This plate carries a small racing quadcopter; everything else mounts on it, directly or through other parts. Datum: craft's centre, x left, y toward the tail, mm.

- Motors, 27.9 across, on top at (±76, ±76). Each has four M3 threads: one pair 19 apart, on a line 45° anticlockwise from its leads, seen from above; the other 16 apart, square to the first. Leads run inward. A turning screw head, 4 across, hangs 0.5 below each motor's foot.
- M3 posts: (±25, −29), (±25.5, 29).
- Board screws, M3 countersunk, heads 6.72: (±15.25, −12.25), (±15.25, 18.25). A battery 35 wide lies beneath, so nothing may stand proud there.
- Two camera plates, 2 thick, at x = ±15; tabs 14.8 long, centred on y = −30.7.
- Battery strap, 20 wide, centred on y = 3.
- Tied on: a capacitor, 8 × 16, lengthwise from y = 26.5, and a power plug under the tail.

Each motor lifts 10 N. Expect crashes. 500 a year.

Lift bends the arms, and the plate must stay light, so I rout it in one piece from 4 mm 7075-T6 and anodise it. The body is 57 × 90 mm. The arms are 20 mm wide with three triangular windows each. At the innermost window, 48 mm from the motor, about 9.7 mm of metal is left: 10 × 48 / (9.7 × 4² / 6) = 19 MPa, far below yield. Half the thickness would leave an eighth of the stiffness.

Each motor pad is 28.5 mm across, with an 8 mm hole that frees the turning screw head. The board screws are countersunk from below, so the battery lies flat. Tab slots are 2.2 × 15 mm with relieved ends, because a round cutter can't leave square corners. Strap slots of 5 × 22 mm stand just outside the battery. Two tail windows leave a spine 8 mm wide under the capacitor and a 7 mm bar for the power plug's tie. Arm roots have 4 mm radii.

The model, in CadQuery:

```python
"""X plate."""

import math
import cadquery as cq

FRAME_T = 4
PLATE_T = 2
MOTOR_AT = 76
FRONT_SWEEP, REAR_SWEEP = 35.5, 32.5
ARM_W, MOTOR_PAD_D, CROTCH_R = 20, 28.5, 4
BODY_W, BODY_FRONT, BODY_REAR = 57, -42, 48
TRUSS_FROM, TRUSS_PITCH, TRUSS_BAYS, TRUSS_BASE, TRUSS_W, TRUSS_R = 24, 12, 3, 18, 11, 1.2
MOTOR_HOLES = [(9.5, 45), (8, 135), (9.5, 225), (8, 315)]  # radius, angle from the arm: the 16 x 19 M3 motor pattern
MOTOR_RELIEF_D = 8
M3_CLEAR = 3.2
POSTS = [(25, -29), (-25, -29), (-25.5, 29), (25.5, 29)]
STACK_Y, STACK_PITCH = 3, 30.5  # the 30.5 x 30.5 M3 flight stack pattern
SINK_D = 6.72  # ISO 10642 M3 heads lie flush above the battery
STRAP_SLOT_X, STRAP_SLOT_W, STRAP_SLOT_L = 22.5, 5, 22
WINDOW_R, FRONT_WINDOW = 2.5, (-8, 8, -38, -25)  # windows as x0, x1, y0, y1
MIDDLE_WINDOW, SPINE_W = (-10, 10, -17, 20), 8
TAIL_WINDOWS = [(SPINE_W / 2, 16, 26, 41), (-16, -SPINE_W / 2, 26, 41)]
CUT_R = 1.1
SLOT_W = 2.2
CHEEK_X = 15
CHEEK_Y = -30.7
TAB_L = 14.8
TAB_PLAY = 0.2
BONE_L = 4.4
STACK_HOLES = [(sx * STACK_PITCH / 2, sy * STACK_PITCH / 2) for sx in (1, -1) for sy in (1, -1)]
STACK_SCREWS = [(x, STACK_Y + y) for x, y in STACK_HOLES]
CORNERS = [(1, -1), (-1, -1), (-1, 1), (1, 1)]
HEADINGS = [180 - FRONT_SWEEP, FRONT_SWEEP, -REAR_SWEEP, 180 + REAR_SWEEP]
ARMS = [
    cq.Plane(cq.Location((sx * MOTOR_AT, sy * MOTOR_AT, 0), (0, 0, 1), heading))
    for (sx, sy), heading in zip(CORNERS, HEADINGS)
]


def polar(radius, angle):
    return radius * math.cos(math.radians(angle)), radius * math.sin(math.radians(angle))


def patch(sides, radius):
    """A rectangle x0, x1, y0, y1 with round corners."""
    x0, x1, y0, y1 = sides
    return (
        cq.Workplane("XY")
        .center((x0 + x1) / 2, (y0 + y1) / 2)
        .rect(x1 - x0, y1 - y0)
        .extrude(FRAME_T)
        .edges("|Z")
        .fillet(radius)
    )


def tab_slots():
    """The two slots for the camera plates' tabs, with a relief across each end."""
    length = TAB_L + TAB_PLAY - SLOT_W
    slots = (
        cq.Workplane("XY")
        .pushPoints([(CHEEK_X, CHEEK_Y), (-CHEEK_X, CHEEK_Y)])
        .rect(PLATE_T + TAB_PLAY, length)
        .extrude(FRAME_T)
    )
    ends = (
        cq.Workplane("XY")
        .pushPoints([(sx * CHEEK_X, CHEEK_Y + sy * length / 2) for sx in (1, -1) for sy in (1, -1)])
        .slot2D(BONE_L, SLOT_W)
        .extrude(FRAME_T)
    )
    return slots.union(ends)


bay = (
    cq.Sketch()
    .polygon([
        (-TRUSS_BASE / 2, TRUSS_W / 2),
        (0, -TRUSS_W / 2),
        (TRUSS_BASE / 2, TRUSS_W / 2),
        (-TRUSS_BASE / 2, TRUSS_W / 2),
    ])
    .vertices()
    .fillet(TRUSS_R)
)

plate = (
    cq.Workplane("XY")
    .center(0, (BODY_FRONT + BODY_REAR) / 2)
    .rect(BODY_W, BODY_REAR - BODY_FRONT)
    .extrude(FRAME_T)
)
for arm in ARMS:
    plate = plate.union(cq.Workplane(arm).center(MOTOR_AT / 2, 0).rect(MOTOR_AT, ARM_W).extrude(FRAME_T))
    plate = plate.union(cq.Workplane(arm).circle(MOTOR_PAD_D / 2).extrude(FRAME_T))
plate = plate.edges("|Z").fillet(CROTCH_R)

for arm, (sx, sy) in zip(ARMS, CORNERS):
    motor = (
        cq.Workplane(arm)
        .circle(MOTOR_RELIEF_D / 2)
        .pushPoints([polar(*hole) for hole in MOTOR_HOLES])
        .circle(M3_CLEAR / 2)
        .extrude(FRAME_T)
    )
    bays = [
        bay.moved(cq.Location((TRUSS_FROM + k * TRUSS_PITCH, 0, 0), (0, 0, 1), 180 * (k + (sx < 0))))
        for k in range(TRUSS_BAYS)
    ]
    truss = cq.Workplane(arm).placeSketch(*bays).extrude(FRAME_T)
    plate = plate.cut(motor).cut(truss)

plate = plate.cut(cq.Workplane("XY").pushPoints(POSTS).circle(M3_CLEAR / 2).extrude(FRAME_T))
for x in (STRAP_SLOT_X, -STRAP_SLOT_X):
    strap_slot = (
        x - STRAP_SLOT_W / 2,
        x + STRAP_SLOT_W / 2,
        STACK_Y - STRAP_SLOT_L / 2,
        STACK_Y + STRAP_SLOT_L / 2,
    )
    plate = plate.cut(patch(strap_slot, CUT_R))
for window in (FRONT_WINDOW, MIDDLE_WINDOW, *TAIL_WINDOWS):
    plate = plate.cut(patch(window, WINDOW_R))
plate = plate.cut(tab_slots())

# seen from below, y runs the other way
plate = (
    plate.faces("<Z")
    .workplane(origin=(0, 0, 0))
    .pushPoints([(x, -y) for x, y in STACK_SCREWS])
    .cskHole(M3_CLEAR, SINK_D, 90)
)

result = plate
```
